- Holds a satellite antenna with a built-in compass level in the nose of a small unmanned aircraft.
- The antenna is 50 × 50 × 16 mm, weighs 32 g and has a flat base for adhesive.
- It stands on the inside of a plastic shell, on the centre line. There the shell rises toward the nose at 26° to the horizontal.
- The shell must not be pierced.
- Loads: vibration, and a 10 g stop, which is about 3 N.
- The compass must not be disturbed by the bracket.
- One is needed a year.

The load is only 3 N, so the angle, the glue area and the compass decide the shape. I use 5052 aluminium, which is not magnetic and folds well. The piece is laser cut from 2 mm sheet and bent once.

The bend is 26°, the slope of the shell, so the shelf lies level when the foot lies flat on the plastic. Its inside radius is 2 mm, equal to the thickness.

The foot is 30 × 24 mm and is bonded, which leaves the shell whole. The shelf is 56 mm long, so the 50 mm antenna sits on it clear of the bend. It is only 24 mm wide, because the antenna is stiff enough to overhang both sides. Corners are rounded to 3 mm.

The model, in OpenSCAD:

```openscad
// Antenna bracket, drawn with its foot flat: Z = 0 is the face that is glued to the shell, the bend starts at X = 0, and the shelf points along +X, which is aft in the aircraft.

$fn = 96;

DECK_T = 2;
ANTENNA_BRACKET = [24, 30, 56];  // width, foot, shelf
SLOPE = 26;
CORNER = 3;
eps = 0.01;


// The underside of a flap that is folded up from X = 0, from where its bend ends.
module flap(t, radius, angle) {
    translate([(radius + t) * sin(angle), 0, (radius + t) * (1 - cos(angle))])
        rotate([0, -angle, 0])
            children();
}


// What the rounded corners take off the far end of a leaf.
module corner_cuts(length, width, t, corner) {
    for (side = [0, 1])
        mirror([0, side, 0])
            translate([length - corner, width / 2 - corner, -eps])
                linear_extrude(t + 2 * eps)
                    difference() {
                        square(corner + eps);
                        circle(corner);
                    }
}


function bend_arc(r, centre, angles) = [for (a = angles) [r * sin(a), centre - r * cos(a)]];


// A strip with one bend. base and arm are each a length from the bend.
module bent_strip(width, t, radius, fold, corner, base, arm) {
    steps = ceil(fold / 2);
    up = [for (i = [0:steps]) fold * i / steps];
    down = [for (i = [steps:-1:0]) fold * i / steps];
    outer = bend_arc(radius + t, radius + t, up);
    inner = bend_arc(radius, radius + t, down);
    reach = arm * [cos(fold), sin(fold)];

    difference() {
        rotate([90, 0, 0])
            linear_extrude(width, center = true)
                polygon(concat(
                    [[-base, 0]],
                    outer,
                    [outer[steps] + reach, inner[0] + reach],
                    inner,
                    [[-base, t]]
                ));
        mirror([1, 0, 0])
            corner_cuts(base, width, t, corner);
        flap(t, radius, fold)
            corner_cuts(arm, width, t, corner);
    }
}


bent_strip(ANTENNA_BRACKET[0], DECK_T, DECK_T, SLOPE, CORNER, ANTENNA_BRACKET[1], ANTENNA_BRACKET[2]);
```
